Behind the lidar of our delivery robot one can see posts and cables through the slot. We want a dark screen there that leaves the lidar its full 270 degrees.

Datum: the lidar's axis on the lower plate, x to the rear. The lidar's window is 56 mm across. The view ends on two lines from the axis, 45 degrees to each side of x. The next plate is 62 mm up. The slot ends at x 267 on both sides. Posts of 16 mm stand at x 150, y ±95, and at x 345, y ±120, and must be hidden. A drain hose comes through at x 87, y 0, in a grommet with a 24 mm flange. The lower plate has M4 threads at x 90, y ±45. Heads of M6 button screws, 10.5 mm across, lie on it at x 183, y ±150. The screen carries no load. 1,000 a year.

The blind sector is a 90 degree wedge behind the lidar, so the screen takes that shape: a short flat nose and two wings at 45 degrees. The wings' outer faces lie about 3.5 mm inside the limits of the view, and the nose stays 7.5 mm from the window. The front posts stand behind the wings. Walls only as long as their bends would leave a gap of 10 mm between the nose and each wing, through which one sees the post on the other side. The wings would also end at x 210, 57 mm short of the slot's end, so posts and cables would show from the side.

So the walls are longer than their bends, above the bends only. The nose wall reaches 2.5 mm further at each end and each wing 7 mm further at its front end, which leaves gaps of 1 mm. At its rear end each wing runs on for 100 mm, to x 308. The first 6 mm go straight on, which keeps the upright bend clear of the floor's; there the wall turns 45 degrees, and the rest lies along x. It passes the slot's end by 41 mm, because one also looks in there at a slant.

It is one piece of 2 mm aluminium with a floor and three walls bent up from it. The walls reach 61 mm, 1 mm short of the upper plate, so the screen never props the plates apart. The floor holds the walls at their angle and has two 4.5 mm holes for the screws, and one of 26 mm round the hose's grommet. With BAFFLE_FOOT at 8 mm, its strip inside each wing passes the M6 heads by 2.1 mm. At 10 mm it would pass them by only 0.1 mm, less than the play of the screws in their holes, so a head could land on it.

Black anodising makes it dark without paint that could chip at the bends.

CAD program (CadQuery, mm):

```python
"""Baffle. The back of the lidar slot: a nose and two wings that leave the lidar 270 degrees.

The lidar's axis is at x -205, y 0; the top of the lower plate is z = 0.
"""

import math
import cadquery as cq

BIG_WALL = 4
SIDES = (-1, 1)  # left, right
SLOT_Z = 308
BODY_Z = 374
PLATE, SHEET = 4, 2
MID_Z = SLOT_Z - BIG_WALL
DECK_Z = BODY_Z - BIG_WALL
BAFFLE_NOSE, BAFFLE_WING, BAFFLE_FOOT = (-168, 30), 245, 8  # a wider foot could land on the M6 heads
BAFFLE_CLOSE, BAFFLE_TAIL = (2.5, 7), (6, 94)  # wall beyond the bends: of nose and wings toward each other; of the wings to the rear, straight on and along x
BAFFLE_XY = [(-115, s * 45) for s in SIDES]
GROMMET_D = 20
DRAIN_XY = (-118, 0)


def polar(r, angle):
    return cq.Vector(r * math.cos(math.radians(angle)), r * math.sin(math.radians(angle)))


def flip(p):
    return cq.Vector(p.x, -p.y)


def strip(plane, points, thickness=SHEET):
    """Section of a bent sheet with its middle on these three points; the inner radius is one thickness."""
    a, b, c = [cq.Vector(*p) for p in points]
    u, v = (b - a).normalized(), (c - b).normalized()
    m, n = [cq.Vector(-w.y, w.x) * (thickness / 2) for w in (u, v)]
    setback = 1.5 * thickness * math.tan(u.getAngle(v) / 2)
    start, end = b - u * setback, b + v * setback

    def xy(p):
        return p.x, p.y

    return (
        cq.Workplane(plane)
        .moveTo(*xy(a + m))
        .lineTo(*xy(start + m))
        .tangentArcPoint(xy(end + n), relative=False)
        .lineTo(*xy(c + n))
        .lineTo(*xy(c - n))
        .lineTo(*xy(end - n))
        .tangentArcPoint(xy(start - m), relative=False)
        .lineTo(*xy(a - m))
        .close()
    )


STUB_L = DECK_Z - PLATE - MID_Z

(x, y), height = BAFFLE_NOSE, STUB_L - 1
nose, root = cq.Vector(x + 3, y - 1), cq.Vector(x, y) + polar(8, 45) + polar(3, -45)
tip = root + polar(BAFFLE_WING - 8, 45)
half = [nose, root, tip, tip + polar(BAFFLE_FOOT, -45), root + polar(100, 45) + polar(BAFFLE_FOOT, -45)]

sheet = (
    cq.Workplane("XY")
    .polyline([(p.x, p.y) for p in half + [flip(p) for p in half[::-1]]])
    .close()
    .extrude(SHEET)
    .faces(">Z")
    .workplane(origin=(0, 0, 0))
    .pushPoints(BAFFLE_XY)
    .hole(4.5)
    .faces(">Z")
    .workplane(origin=(0, 0, 0))
    .pushPoints([DRAIN_XY])
    .hole(GROMMET_D + 6)
)

bend = [(-1, SHEET / 2), (3.5, SHEET / 2), (3.5, height)]
nose_bend = strip(
    cq.Plane(origin=(nose.x, 2 - nose.y, 0), xDir=(-1, 0, 0), normal=(0, 1, 0)), bend
).extrude(2 * (nose.y - 2))
wing_bend = strip(
    cq.Plane(origin=root, xDir=polar(1, 135), normal=polar(1, 45)), bend
).extrude(BAFFLE_WING - 8)

# above the bends the walls are longer, and hide posts and cables
corner = nose + cq.Vector(-3.5, BAFFLE_CLOSE[0] - 2)
turn = tip + polar(3.5, 135) + polar(BAFFLE_TAIL[0], 45)
wing_points = [
    (p.x, p.y)
    for p in (
        root + polar(3.5, 135) - polar(BAFFLE_CLOSE[1], 45),
        turn,
        turn + cq.Vector(BAFFLE_TAIL[1], 0),
    )
]
nose_wall = (
    cq.Workplane("XY", origin=(corner.x, 0, 2 * SHEET))
    .rect(SHEET, 2 * corner.y)
    .extrude(height - 2 * SHEET)
)
wing_wall = strip(cq.Plane(origin=(0, 0, 2 * SHEET)), wing_points).extrude(height - 2 * SHEET)
wing = wing_bend.union(wing_wall)

result = (
    sheet
    .union(nose_bend)
    .union(nose_wall)
    .union(wing)
    .union(wing.mirror("XZ"))
)
```
